- Upper front body of a toy tarantula, with its head, eyes and jaws. All sizes in mm; x forward, z up from the floor.
- Meets the lower shell at z 18.5, and the rear shell at x −27.
- A dummy engine, 19 long, stands on it at z 30, centred on x −3.5. Its two 3 mm pegs, at x −6.5 and −0.5, are headed over from inside. It may be pulled up with 70 N.
- Two 2 mm screws come up from below at (2, ±12.5) and must clamp a gearbox whose seats lie at z 20.5.
- Half of each leg opening, 10.4 across, at x 20, 8, −4 and −16, both sides.
- Two feelers leave at (29.1, ±15.4, 18.5), 40 degrees off straight ahead. Their necks are 3.6 square with a wider flange inside; each may be pulled with 70 N.
- Handled by children, indoors; 100,000 a year.

The face is what sells this part, so head, jaws and carapace are one ABS moulding with a 1.2 mm wall and no joint across them. Everything draws upward: eight domed eyes, bristles 0.4 mm high, and a cleft 2.2 mm deep between the jaws. The jaws hang in front of the lower shell.

The engine needs a firm, flat seat, so the back is cut level at z 30 and thickened to 1.8 mm there. Two 3.15 mm holes take its pegs. A 70 N pull puts 70 / 14 mm² = 5 MPa in them.

Two bosses, 4.2 mm across at their ends, reach down to z 20.5. The screws that hold the shell therefore also clamp the gearbox. Behind each feeler notch the wall has a flat pad, so that the flange pulls on a face and not on a curve. Leg openings and notches are split at the seam, so that what passes through them can be laid in from above.

CAD program (CadQuery, mm):

```python
"""Thorax shell."""

import math
import cadquery as cq

WALL = 1.2
DECK_WALL = 1.8
DRAFT = 0.6  # ribs, bosses and pockets
SKIN_DRAFT = 1.5
HIP_Z = 18.5  # the plane of hips and cranks, and the seam of the thorax
WAIST_X = -27  # where the two upper shells meet
SEAM_GAP = 0.1
BACK_Z = 47
BODY = (
    (-86.5, 0, 24.5, 24.5, 24.5, 2.2, 2.6),
    (-83, 10.3, 30, 16.5, 24.5, 2.2, 2.8),
    (-78, 15.3, 34, 13, 24.5, 2.2, 3),
    (-70, 20, 38.5, 10.8, 24.5, 2.2, 3.3),
    (-60, 23.3, 43.3, 10, 24.5, 2.2, 3.4),
    (-50, 24.3, 46.3, 10, 24, 2.2, 3.4),
    (-40, 22.5, 45.8, 10, 21.8, 2.3, 3.4),
    (-32, 18, 41.8, 9.8, 19.5, 2.4, 3.6),
    (WAIST_X, 14.6, 37.3, 9.3, HIP_Z, 2.5, 4),
    (-23.5, 17.3, 36.9, 8.7, HIP_Z, 2.5, 4.3),
    (-20, 19.5, 36.7, 8.5, HIP_Z, 2.5, 4.5),
    (-14, 20.1, 34, 8.5, HIP_Z, 2.6, 4.5),
    (-6, 20.2, 32, 8.5, HIP_Z, 2.7, 4.5),
    (6, 20.2, 31.2, 8.5, HIP_Z, 2.7, 4.5),
    (20, 20, 30, 8.5, HIP_Z, 2.7, 4.5),
    (24, 19.2, 28.8, 8.8, HIP_Z, 2.7, 4.5),
    (28, 16.5, 27.2, 9.5, HIP_Z, 2.7, 4.3),
    (31.5, 11, 24, 12.3, HIP_Z, 2.5, 3.5),
    (33.5, 0, HIP_Z, HIP_Z, HIP_Z, 2.3, 3),
)
HEAD = (
    (1, 0, 20.5, 20.5, 20.5, 2.3, 2),
    (4, 10, 30.5, 20.5, 20.5, 2.3, 2),
    (9, 14.5, 34.8, 20.5, 20.5, 2.3, 2),
    (15, 15.8, 36, 20.5, 20.5, 2.3, 2),
    (21, 14.6, 34.5, 20.5, 20.5, 2.3, 2),
    (26, 11.3, 30.5, 20.5, 20.5, 2.3, 2),
    (30.5, 0, 20.5, 20.5, 20.5, 2.3, 2),
)
JAWS = (
    (19, 9.5, 30, 17.5, 17.5, 3.2, 2),
    (26, 10.2, 30, 16.5, 16.5, 3.2, 2),
    (30, 9.8, 27.5, 14.5, 14.5, 3.2, 2),
    (34, 8.6, 22.5, 12, 12, 3, 2),
    (37, 6.4, 17, 10.5, 10.5, 2.8, 2),
    (39, 0, 10, 10, 10, 2.6, 2),
)
JAW_CLEFT = (2.2, 0.8)  # depth, half width
BRISTLE_HIGH, BRISTLE_LONG, BRISTLE_RIDGES = 0.4, 6, 16  # short hair on head and jaws
EYES = ((22.6, 2.2, 1.5), (21, 7.2, 1.3), (18.6, 2.3, 0.9), (18.2, 5.6, 1))  # x, y, radius; mirrored
DECK_X, DECK_Z, DECK_LONG = -3.5, 30, 19.6  # the engine's seat
HIP_Y, HIP_PITCH, FRONT_HIP_X = 16, 12, 20
HIPS_X = [FRONT_HIP_X - k * HIP_PITCH for k in range(4)]
LEG_OPENING = 10.4
FEELER_AT = (29.1, 15.4, HIP_Z)
FEELER_HEADING = 40
FEELER_NECK = 3.6
FEELER_NECK_LONG = 2.4
FEELER_FLANGE = (4.8, 6.6)
IDLERS_X = [x - HIP_PITCH / 2 for x in HIPS_X[:3]]
POST_Y = 12.5
WELL_FLOOR = 2
PILOT_D = 1.6
BOSS_D = 4.2
THORAX_SCREWS = ((IDLERS_X[1], POST_Y), (IDLERS_X[1], -POST_Y))
STAKES_X = (-3, 3)
STAKE_D = 3


def tan(degrees):
    return math.tan(math.radians(degrees))


def polar(r, degrees):
    return r * math.cos(math.radians(degrees)), r * math.sin(math.radians(degrees))


def block(xs, ys, zs, draft):
    """A drafted block. It has its full size at the first z and narrows toward the second."""
    (x0, x1), (y0, y1), (z0, z1) = xs, ys, zs
    inset = abs(z1 - z0) * tan(draft)
    return (
        cq.Workplane("XY", origin=((x0 + x1) / 2, (y0 + y1) / 2, z0))
        .rect(x1 - x0, y1 - y0)
        .workplane(offset=z1 - z0)
        .rect(x1 - x0 - 2 * inset, y1 - y0 - 2 * inset)
        .loft(ruled=True)
        .val()
    )


def about(middle, half):
    return middle - half, middle + half


def post(at, d, zs, draft=DRAFT):
    """A drafted round post or hole, of diameter d at the first z."""
    high = zs[1] - zs[0]
    return cq.Solid.makeCone(d / 2, d / 2 - high * tan(draft), high, cq.Vector(*at, zs[0]), cq.Vector(0, 0, 1))


def rod(a, b, d):
    """A level cylinder from a to b."""
    way = cq.Vector(*b) - cq.Vector(*a)
    return cq.Workplane(cq.Plane(origin=a, xDir=(0, 0, 1), normal=way)).circle(d / 2).extrude(way.Length).val()


def through(points):
    """A smooth function through (x, value) points that never overshoots them."""
    xs, vs = zip(*points)
    rates = [(vs[k + 1] - vs[k]) / (xs[k + 1] - xs[k]) for k in range(len(xs) - 1)]
    slopes = [rates[0], *(2 * p * q / (p + q) if p * q > 0 else 0 for p, q in zip(rates, rates[1:])), rates[-1]]

    def value(x):
        k = min(max(sum(v <= x for v in xs) - 1, 0), len(rates) - 1)
        h = xs[k + 1] - xs[k]
        t = min(max((x - xs[k]) / h, 0), 1)
        return (1 + 2 * t) * (1 - t) ** 2 * vs[k] + t * (1 - t) ** 2 * h * slopes[k] + t * t * (3 - 2 * t) * vs[k + 1] + t * t * (t - 1) * h * slopes[k + 1]
    return value


def evenly(points, count):
    """count + 1 points at even steps along a polyline of tuples."""
    run = [0]
    for a, b in zip(points, points[1:]):
        run.append(run[-1] + math.dist(a, b))
    out = []
    for k in range(count + 1):
        s = run[-1] * k / count
        i = min(sum(r <= s for r in run) - 1, len(points) - 2)
        t = (s - run[i]) / (run[i + 1] - run[i])
        out.append(tuple(a + (b - a) * t for a, b in zip(points[i], points[i + 1])))
    return out


def tuft(k, along, long):
    """0 to 1: every second point of a section rises and falls along the surface, out of step with its neighbours."""
    return k % 2 * (0.5 + 0.5 * math.sin(2 * math.pi * along / long + 1.2 * k * k))


def curves(rows):
    columns = [(r[0], r[1] ** 2, (r[2] - r[4]) ** 2, (r[4] - r[3]) ** 2, *r[4:]) for r in rows]
    return [through([(c[0], c[k]) for c in columns]) for k in range(1, 7)]


def sizes(rows, x, side=1, wall=0):
    """Half width, height from the seam, seam and fullness of a form at x, or of the room a wall inside it."""
    half, above, below, seam, upper, lower = curves(rows)
    high = above if side > 0 else below
    ball = [polar(wall, a) for a in range(0, 181, 6)] if wall else [(0, 0)]
    return (min(math.sqrt(max(half(x + d), 0)) - r for d, r in ball),
            min(math.sqrt(max(high(x + d), 0)) + side * (seam(x + d) - seam(x)) - r for d, r in ball),
            seam(x), (upper if side > 0 else lower)(x))


def stations(rows, side, wall, xs, step):
    """Places along a form, at even steps of its outline."""
    fine = [(x, *sizes(rows, x, side, wall)[:2]) for x in (xs[0] + (xs[1] - xs[0]) * (1 - math.cos(math.pi * k / 600)) / 2 for k in range(601))]
    fine = [p for p in fine if min(p[1:]) > 0.8]
    return [p[0] for p in evenly(fine, round(sum(map(math.dist, fine, fine[1:])) / step))]


def section(x, half, high, seam, fullness, count, relief):
    """Half a superellipse that leans in from the seam by the draft."""
    lean = tan(SKIN_DRAFT) * abs(high)
    turns = [polar(1, k * 0.9) for k in range(1, 200)]
    arch = [(math.copysign(abs(c) ** (2 / fullness), c) * (half - lean * s ** (2 / fullness)), high * s ** (2 / fullness)) for c, s in turns]
    arch = evenly([(half, 0), *arch, (-half, 0)], count)
    points = [cq.Vector(x, y, seam + z + (relief(k, x, y, z) if relief else 0)) for k, (y, z) in enumerate(arch)]
    ways = [cq.Vector(0, -lean, way * high).normalized() * math.dist(arch[0], arch[1]) for way in (1, -1)]
    return cq.Wire.assembleEdges([
        cq.Edge.makeSpline(points, tangents=ways, parameters=list(range(count + 1)), scale=False),
        cq.Edge.makeLine(points[-1], points[0]),
    ])


def skin(rows, side, wall=0, reach=0, xs=None, count=16, step=2.5, relief=None):
    """The upper (1) or lower (-1) half of a form, or of the room inside its wall. It may reach past the seam."""
    wires = []
    for x in stations(rows, side, wall, xs or (rows[0][0], rows[-1][0]), step):
        half, high, seam, fullness = sizes(rows, x, side, wall)
        wires.append(section(x, half, side * (high + reach), seam - side * reach, fullness, count, relief))
    return cq.Solid.makeLoft(wires)


def head_hair(k, x, y, z):
    """The brow between the eyes is bare."""
    return BRISTLE_HIGH * tuft(k, x, BRISTLE_LONG) * min(z / 6, 1, max(math.hypot(x - EYES[1][0], y / 2) - 5, 0) / 2)


def cleft(k, x, y, z, wider=WALL):
    return -JAW_CLEFT[0] * math.exp(-(y / (JAW_CLEFT[1] + wider)) ** 2) * min(z / 6, 1)


def jaw_skin(k, x, y, z):
    return cleft(k, x, y, z, 0) + BRISTLE_HIGH * tuft(k, x, BRISTLE_LONG) * min(z / 6, 1, abs(y) / 3)


def feeler_place(side):
    x, y, z = FEELER_AT
    return cq.Location((x, side * y, z), (0, 0, 1), side * FEELER_HEADING - 90)


def seam_openings():
    """Eight leg openings and two feeler notches, half in the belly and half in the thorax shell."""
    legs = [rod((x, s * (HIP_Y - 1), HIP_Z), (x, s * (HIP_Y + 6), HIP_Z), LEG_OPENING) for x in HIPS_X for s in (1, -1)]
    notch = block(about(0, FEELER_NECK / 2 + 0.05), (-FEELER_NECK_LONG - 0.5, 1), about(0, FEELER_NECK / 2), draft=0)
    return legs + [notch.moved(feeler_place(s)) for s in (1, -1)]


def flange_seats():
    """Flat pads behind the wall, above the seam, that the feelers' flanges pull against."""
    seat = block(about(0, FEELER_FLANGE[0] - FEELER_NECK / 2 + 0.6), (0.15 - FEELER_NECK_LONG, 1), (0, 10), draft=-DRAFT)
    return [seat.moved(feeler_place(s)) for s in (1, -1)]


def within(solids, form):
    return [s for solid in solids for s in solid.intersect(form).Solids()]


def group(shapes):
    return cq.Workplane("XY").newObject(shapes)


THORAX_XS = (WAIST_X + SEAM_GAP / 2, BODY[-1][0])


def eye(x, y, r):
    """A dome on the head, on a drafted stalk that is sunk in the wall."""
    half, high, seam, fullness = sizes(HEAD, x)
    z = seam + high * (1 - (abs(y) / half) ** fullness) ** (1 / fullness) - 0.15 * r
    (c, s), middle = polar(r, 5), polar(r, 50)
    return (
        cq.Workplane("XZ", origin=(x, y, z))
        .moveTo(0, r)
        .threePointArc(middle, (c, s))
        .lineTo(c + 2 * tan(5), s - 2)
        .lineTo(0, s - 2)
        .close()
        .revolve(360, (0, 0, 0), (0, 1, 0))
        .val()
    )


def belly_room():
    """The room under the thorax shell that the belly takes; the jaws hang in front of it."""
    nose = [(x, sizes(BODY, x)[0] + 0.25) for x in (24, 26, 28, 30, 31.5, 32.5, 33.2)]
    nose = [*((x + 0.2, y) for x, y in nose), (BODY[-1][0] + 0.25, 0), *((x + 0.2, -y) for x, y in nose[::-1])]

    def outline(z, grow):
        points = [cq.Vector(x + grow, y, z) for x, y in nose]
        corners = [cq.Vector(x, y, z) for x, y in ((23, -25), (-30, -25), (-30, 25), (23, 25))]
        sides = cq.Wire.makePolygon([points[-1], *corners, points[0]]).Edges()
        return cq.Wire.assembleEdges([cq.Edge.makeSpline(points), *sides])
    return cq.Solid.makeLoft([outline(HIP_Z, 0), outline(0, HIP_Z * tan(SKIN_DRAFT))], True)


def thorax_room(wall, reach):
    """Carapace, head and jaws, a wall inside their skin and under the engine's seat."""
    room = skin(BODY, 1, wall, reach, (WAIST_X - 1, BODY[-1][0])).fuse(
        skin(HEAD, 1, wall, 0.5, step=2),
        skin(JAWS, 1, wall, reach, count=24, step=1.5, relief=cleft),
    )
    return room.cut(block(about(DECK_X, DECK_LONG / 2 + wall), about(0, 30), (DECK_Z - DECK_WALL * wall / WALL, BACK_Z), draft=-1))


shell = (
    cq.Workplane(obj=skin(BODY, 1, 0, 0.4, THORAX_XS, step=1))
    .union(group([skin(HEAD, 1, count=2 * BRISTLE_RIDGES, step=1.2, relief=head_hair)]))
    .union(group([skin(JAWS, 1, count=3 * BRISTLE_RIDGES, step=1, relief=jaw_skin)]))
    .union(group([eye(x, s * y, r) for x, y, r in EYES for s in (1, -1)]))
    .cut(group([block(about(DECK_X, DECK_LONG / 2), about(0, 30), (DECK_Z, BACK_Z), draft=-1)]))
    .cut(group([belly_room()]))
    .cut(group([thorax_room(WALL, 1)]))
    .union(group(within(flange_seats(), skin(BODY, 1, WALL / 2, 1, (HIPS_X[0], BODY[-1][0])))))
    .cut(group(seam_openings()))
)

# bosses that clamp the gearbox, and holes for the engine's pegs
bosses = [post(at, BOSS_D, (HIP_Z + WELL_FLOOR, DECK_Z - WALL / 2), -DRAFT) for at in THORAX_SCREWS]
pilots = [post(at, PILOT_D + 0.05, (HIP_Z + WELL_FLOOR, HIP_Z + 9.3), 0.5) for at in THORAX_SCREWS]
stakes = (
    cq.Workplane("XY", origin=(DECK_X, 0, DECK_Z - DECK_WALL - 1))
    .pushPoints([(x, 0) for x in STAKES_X])
    .circle((STAKE_D + 0.15) / 2)
    .extrude(DECK_WALL + 2)
)
shell = (
    shell.union(group(within(bosses, skin(BODY, 1, WALL / 2, 1, (-10, 15)))))
    .cut(group(pilots))
    .cut(stakes)
)

result = shell
```
